The top of a small air cylinder needs a closure that also backs the piston's return spring and holds an M4 screw on the axis, whose tip limits the stroke. The cylinder's top face is the datum: the block below is 22 mm wide, runs from 11 mm ahead of the axis to 17 mm behind it, and has M3 threads at (-7.5, 7.5) and (7.5, -7.5) mm; its mouth is 14.5 mm wide, with a step 16.8 mm wide and 0.8 mm deep for a 14 x 1 O-ring. The spring, 10 mm across, stands on the piston 15 mm down and must be 12 mm long when the valve is shut. Air at 6 bar and the spring push up with about 160 N, a 9 mm sealing washer and a lock nut go on the stroke screw outside, and 200 are made a year.

The spring has to end 3 mm below the joint, so the cap gets a plug 14.4 mm wide and 3 mm deep. The plug does three jobs: it backs the spring, centres the cap in the 14.5 mm mouth, and keeps the O-ring in its step.

It also lengthens the stroke screw's thread. The 4 mm plate alone would give one diameter of thread in aluminium, while plate and plug together give 7 mm. The thread goes right through, so the sealing washer outside has to stop the air.

I mill the cap from 6061 and anodise it. The outline follows the block below, 22 by 28 mm with 2.5 mm corners, so no edge stands out to collect glue. Two 3.4 mm holes take the M3 screws, which share the 160 N at 80 N each. The top is left flat, with room for the washer between the screw heads.

CAD program (build123d, mm):

```python
"""Valve cap. The cylinder's top face lies at z = 109, the axis at x = y = 0, and y runs to the rear."""

from build123d import *

CUT = Mode.SUBTRACT
PZ = (0, 0, 1)
NZ = (0, 0, -1)


def both(size, middle=0):
    return (middle - size, middle + size)


def level(z, points):
    return [(x, y, z) for x, y in points]


CLEAR = {3: 3.4, 4: 4.5, 5: 5.5, 6: 6.6, 8: 9}
SINK = 2.24  # ISO 10642 countersink, in diameters
VALVE_W = 22
VALVE_BACK = 17
CAP_Z = 109
CAP_T = 4
PISTON_Z = 86
PISTON_H = 8
CAP_SCREWS = [(-7.5, 7.5), (7.5, -7.5)]
SPRING_L = 12
RELIEF_D = 14.5


def rect(x, y, r=0, mode=Mode.ADD):
    """A rectangle between the given pairs of coordinates."""
    size = abs(x[1] - x[0]), abs(y[1] - y[0])
    with Locations((sum(x) / 2, sum(y) / 2)):
        RectangleRounded(*size, r, mode=mode) if r else Rectangle(*size, mode=mode)


def rods(points, way, d, length, mode=Mode.ADD):
    with Locations(*[Plane(p, z_dir=way) for p in points]):
        Cylinder(d / 2, length, align=(Align.CENTER, Align.CENTER, Align.MIN), mode=mode)


def holes(points, way, d, depth, bore=None, sink=None):
    """Holes from the points along way; bore is a counterbore's diameter and depth, sink the screw of a countersink."""
    rods(points, way, d, depth, CUT)
    if bore:
        rods(points, way, *bore, CUT)
    if sink:
        with Locations(*[Plane(p, z_dir=way) for p in points]):
            Cone(SINK * sink / 2, d / 2, (SINK * sink - d) / 2, align=(Align.CENTER, Align.CENTER, Align.MIN), mode=CUT)


def slab(x, y, z, r, mode=Mode.ADD):
    """A box with its upright corners rounded."""
    with BuildSketch(Plane.XY.offset(z[0]), mode=Mode.PRIVATE) as shape:
        rect(x, y, r)
    extrude(shape.sketch, z[1] - z[0], dir=PZ, mode=mode)


def valve_block(back, z):
    slab(both(VALVE_W / 2), (-VALVE_W / 2, back), z, 2.5)


SPRING_Z = PISTON_Z + PISTON_H

with BuildPart() as cap:
    valve_block(VALVE_BACK, (CAP_Z, CAP_Z + CAP_T))
    rods([(0, 0, CAP_Z)], NZ, RELIEF_D - 0.1, CAP_Z - SPRING_Z - SPRING_L)
    holes([(0, 0, CAP_Z + CAP_T)], NZ, 4, 10)
    holes(level(CAP_Z, CAP_SCREWS), PZ, CLEAR[3], CAP_T)

result = cap.part
```
